Please design the front cover of a camera drone's nose. It hides four screws that service must reach, so it has to come off and go on again.

The datum is the lens axis when level, and the flat web that the panel lies on. The recess round the web is 2.8 mm deep and 28.2 mm wide, and runs from 2.4 mm below the axis to 42.4 mm above, with an arched top. The screws lie 10 mm to each side at 13.7 mm up and 8 mm to each side at 35.7 mm up, with their heads below the web.

Two windows in the web, 3.6 mm high and centred 24.2 mm up, span 10.9 to 12.65 mm from the centreline. Behind each, at its outer side, is a catch edge 5.6 mm behind the web's face.

The lens barrel is 10 mm across, ends 2.1 mm ahead of the web and turns down by 90° about an axis 3.9 mm behind it. The web and the recess's lower wall are cut away for it, 11.8 mm wide and up to 6.3 mm above the lens axis. Yearly need: 100,000.

The lens shapes the lower end. A notch 10.8 mm wide leaves 0.4 mm round the barrel and is open at the bottom, so the lens can turn straight down. A collar 0.9 mm wide stands 0.7 mm proud round the notch and stiffens the edge that is left.

The rest is an ABS moulding 1 mm thick, 25.6 mm wide and 42.2 mm high. It covers all four screws and leaves an even 1.3 mm to the recess's wall, except at the collar's lower ends.

Two snap legs, 1.25 mm thick, go through the windows to the catch edges. Their barbs are 0.4 mm high, and their holding faces slope by 0.6 mm over that height. The slope lets a firm pull cam the legs inward and free the panel; square barbs would have to be broken. A slope of 0.3 mm would be too slight: the faces would stand at 53° to the pull, where ABS on ABS, with a friction of 0.6 to 0.78, locks from 0.75 upward. Even at 0.6 the pull would be (0.6 + 1.33) / (1 - 0.6 x 1.33), or nearly ten times the 6 N that bends a leg, so about 120 N for both. At 0.6 mm the faces stand at 34°, and the same sum gives 2.1 to 3 times the bending force, so 25 to 36 N for both. The slope leaves the barbs a lead-in 0.8 mm long that rises by 0.55 mm, so pressing the panel on takes 26 to 38 N. The legs widen by 3° a side toward the panel, where the mould's halves meet. The panel's edge overhangs the legs' outer faces by 0.1 to 0.2 mm, so the halves alone can't form the holding faces: a slide at each side of the mould forms them.

The model, in build123d:

```python
"""Nose panel. x runs across, y up and z forward; the level lens axis lies at y = 9.3, and the web's face at z = 7.4."""

from bisect import bisect
from functools import cache
from itertools import accumulate
from math import copysign, cos, pi, radians, sin, tan
from build123d import *

SIDES = (1, -1)
SKIN_DRAFT, DRAFT = 1.5, 0.6
SHUT_OFF = 3  # lean of the snap legs' sides, where the mould's halves close on each other
HALF_WIDTH, SPLIT_Z = 18.5, 29.5
NOSE_TOP, NOSE_FULLNESS = 56.1, 3.6
CHIN_Z = 2.5
CHIN_R = 7.5
HOOK_WIDTH = 2.8
HOOK_THICK = 1.25
BARB = 0.4
BARB_RETURN = 0.6  # slope of the barb's holding face, by which a firm pull frees the panel; slides in the mould form it
BARB_LAND = 0.2
NOSE_WEB, NOSE_PANEL_INSET, NOSE_PANEL_THICK = 7.4, 5.7, 1.0
NOSE_HOOK_Z, NOSE_CATCH = 33.5, 1.8
CAMERA_Z = 9.3
BEZEL_D = 10


def lean(height, draft=DRAFT):
    return abs(height) * tan(radians(draft))


def prism(outline, z0, z1, draft=DRAFT):
    """An outline that stands at z0 and narrows toward z1."""
    face, way = outline.faces()[0], Vector(0, 0, abs(z1 - z0))
    face = face if face.normal_at().Z > 0 else face.mirror(Plane.XY)
    solid = Solid.extrude_taper(face, way, draft) if draft else Solid.extrude(face, way)
    return Pos(0, 0, z0) * (solid if solid.center().Z * (z1 - z0) > 0 else solid.mirror(Plane.XY))


def flat(points):
    return Face(Wire.make_polygon(points))


def rib(x0, x1, y0, y1, z0, z1, draft=DRAFT):
    """A rib, pad or pocket whose sizes hold at z0."""
    return prism(flat([(x0, y0), (x1, y0), (x1, y1), (x0, y1)]), z0, z1, draft)


def across(points, x0, x1):
    """A (y, z) profile drawn from x0 to x1."""
    return Solid.extrude(flat([(x0, y, z) for y, z in points]), (x1 - x0, 0, 0))


def along(points, y0, y1):
    """An (x, z) profile drawn from y0 to y1."""
    return Solid.extrude(flat([(x, y0, z) for x, z in points]), (0, y1 - y0, 0))


def polar(r, angle):
    return r * cos(radians(angle)), r * sin(radians(angle))


def tongue_outline(half, round_end, square_end):
    """A strip along y with one round end."""
    centre = round_end + copysign(half, square_end - round_end)
    corners = [(half, centre), (half, square_end), (-half, square_end), (-half, centre)]
    return Face(Wire([Edge.make_three_point_arc(corners[-1], (0, round_end), corners[0]), *Wire.make_polygon(corners, close=False).edges()]))


def hook_taper(x0, x1, catch, z0, z1):
    """The width of a snap leg, which grows from its catch toward its root."""
    edge = [(HOOK_WIDTH / 2 + (z - catch) * tan(radians(SHUT_OFF)), z) for z in (z0, z1)]
    return across([*edge, *((-y, z) for y, z in edge[::-1])], x0, x1)


def hook(face, root, catch, tip, slope=0.0):
    """A snap leg on the +x edge of a panel: it hangs from z = root, and its barb looks back from z = catch; a sloped one can be prised off."""
    blade = rib(face - HOOK_THICK, face, -HOOK_WIDTH, HOOK_WIDTH, root, tip)
    barb = [(face - 0.5, catch), (face, catch), (face + BARB, catch - slope), (face + BARB, catch - slope - BARB_LAND), (face - 0.15, tip), (face - 0.5, tip)]
    return blade.fuse(along(barb, -HOOK_WIDTH, HOOK_WIDTH)) & hook_taper(0, 2 * face, catch, tip, root)


def arch(top, fullness, inset, foot=SPLIT_Z):
    """The roof's section: a superellipse that leans in by the draft, inset from the skin."""
    high, half, steps, fine_steps = top - inset - foot, HALF_WIDTH - inset, 16, 400
    fine = []
    for k in range(fine_steps + 1):
        turn = k * pi / fine_steps
        rise = sin(turn) ** (2 / fullness) if 0 < k < fine_steps else 0
        fine.append(Vector((half - lean(high, SKIN_DRAFT) * rise) * copysign(abs(cos(turn)) ** (2 / fullness), cos(turn)), foot + high * rise))
    run = [0, *accumulate((b - a).length for a, b in zip(fine, fine[1:]))]
    spots = [(bisect(run, s := run[-1] * k / steps) - 1, s) for k in range(1, steps)]
    points = [fine[0], *(fine[i] + (fine[i + 1] - fine[i]) * ((s - run[i]) / (run[i + 1] - run[i])) for i, s in spots), fine[-1]]
    ways = [Vector(-lean(1, SKIN_DRAFT), way).normalized() * (run[-1] / steps) for way in SIDES]
    return Edge.make_spline(points, ways, parameters=list(range(steps + 1)), scale=False)


def nose_section(inset):
    """The fuselage's whole section at the nose, in the nose's own plane."""
    half, r, low = HALF_WIDTH - inset, CHIN_R - 0.6 * inset, CHIN_Z + inset
    x, z = half - lean(SPLIT_Z - low - r, SKIN_DRAFT) - r, low + r
    edges = [arch(NOSE_TOP, NOSE_FULLNESS, inset), Edge.make_line((-x, low), (x, low))]
    for s in SIDES:
        dx, dz = polar(r, -45)
        edges += [Edge.make_line((s * half, SPLIT_Z), (s * (x + r), z)), Edge.make_three_point_arc((s * (x + r), z), (s * (x + dx), z + dz), (s * x, low))]
    return Wire(edges)


def nose_loft(rows):
    return Solid.make_loft([Pos(0, 0, depth) * nose_section(inset) for depth, inset in rows], ruled=True)


def nose_hooks():
    return [Pos(0, NOSE_HOOK_Z), Pos(0, NOSE_HOOK_Z) * Rot(0, 0, 180)]


NOSE_HOOK_X = HALF_WIDTH - NOSE_PANEL_INSET - 0.2


@cache
def make_nose_panel():
    face, notch, collar = NOSE_WEB + NOSE_PANEL_THICK, BEZEL_D / 2 + 0.4, 0.9
    low = CHIN_Z + NOSE_PANEL_INSET
    with BuildPart() as part:
        add(nose_loft([(NOSE_WEB, NOSE_PANEL_INSET), (face - 0.5, NOSE_PANEL_INSET + 0.05), (face, NOSE_PANEL_INSET + 0.5)]))
        add(prism(tongue_outline(notch + collar, CAMERA_Z + notch + collar, low - 1), NOSE_WEB, face + 0.7, 2))
        add(prism(tongue_outline(notch, CAMERA_Z + notch, 0), NOSE_WEB - 1, face + 1, 0), mode=Mode.SUBTRACT)
        add([at * hook(NOSE_HOOK_X, NOSE_WEB, NOSE_CATCH, NOSE_CATCH - 1.6, BARB_RETURN) for at in nose_hooks()])  # it covers the nose's screws
    return part.part


result = make_nose_panel()
```
